- Needed: passive cooling for a 6 W computer module inside a drone's housing, 150 a year.
- Datum: centre of the module's upper board face, z up.
- Chip: 15 × 15 mm at the centre, top at z 1.2. A 1 mm thermal pad on it should be squeezed to 0.8 mm.
- Fixing: four M2.5 button screws (4.7 mm heads) at x ±24, y ±16.5, over spacers that end at z 2. The screws go in from above.
- Air is drawn in through louvres in the side walls, on both sides in y.
- Room: roof at z 24.5; cables beyond y ±22, and beyond x −22 above z 12.
- Air up to 35 °C, damp and dusty.

Air comes from the sides, so the fins run along y, and a constant section along y can be sawn from an extruded profile. 6063-T6 extrudes well and conducts well. Four holes are drilled and the piece is anodised against the damp.

The base is 55 × 40 × 2 mm. It lies on the spacers at z 2, which leaves 0.8 mm over the chip for the pad. Eight fins, 1 mm thick and 18 mm high, stand at 5.5 mm pitch and end at z 22, below the roof. The 4.5 mm gaps suit a weak draught and dust.

The outermost fin faces lie at x ±19.75. The screw heads begin at 21.65, so a driver reaches them beside the fins.

Fin area is 8 × 2 × 18 × 40 = 11,500 mm². At an assumed 20 W/m²K, 6 W warms it by about 26 K over the air. That is to be tested in flight.

CAD program (FreeCAD, mm):

```python
"""Heat sink. z 0 is the underside of its base, which lies at z 2 from the brief's datum."""

import FreeCAD as App
import Part
from FreeCAD import Vector

M25_CLEAR = 2.9
MODULE_SIZE = (55, 40)
MODULE_HOLES = (48, 33)
SINK_BASE, FIN_T, FIN_H, FIN_PITCH, FINS = 2, 1, 18, 5.5, 8


def grid(dx, dy, x=0, y=0):
    """The four corners of a hole pattern."""
    return [(x + i * dx / 2, y + k * dy / 2) for i in (1, -1) for k in (1, -1)]


def fin_section(width, base, fins, pitch, height):
    """The sharp-cornered section, in the XZ plane."""
    top = base + height
    points = [Vector(-width / 2, 0, 0), Vector(width / 2, 0, 0), Vector(width / 2, 0, base)]
    for i in range(fins):
        x = ((fins - 1) / 2 - i) * pitch
        points += [
            Vector(x + FIN_T / 2, 0, base),
            Vector(x + FIN_T / 2, 0, top),
            Vector(x - FIN_T / 2, 0, top),
            Vector(x - FIN_T / 2, 0, base),
        ]
    points.append(Vector(-width / 2, 0, base))
    return Part.Face(Part.makePolygon(points + points[:1]))


def sink_section():
    return fin_section(MODULE_SIZE[0], SINK_BASE, FINS, FIN_PITCH, FIN_H)


# its fins run from one set of louvres to the other
section = sink_section().translated(Vector(0, -MODULE_SIZE[1] / 2, 0))
sink = section.extrude(Vector(0, MODULE_SIZE[1], 0))

# every edge along the fins is rounded
long_edges = [e for e in sink.Edges if abs(e.BoundBox.YLength - MODULE_SIZE[1]) < 0.01]
sink = sink.makeFillet(0.3, long_edges)

for x, y in grid(*MODULE_HOLES):
    sink = sink.cut(Part.makeCylinder(M25_CLEAR / 2, SINK_BASE + 2, Vector(x, y, -1)))

result = sink
Part.show(result)
```
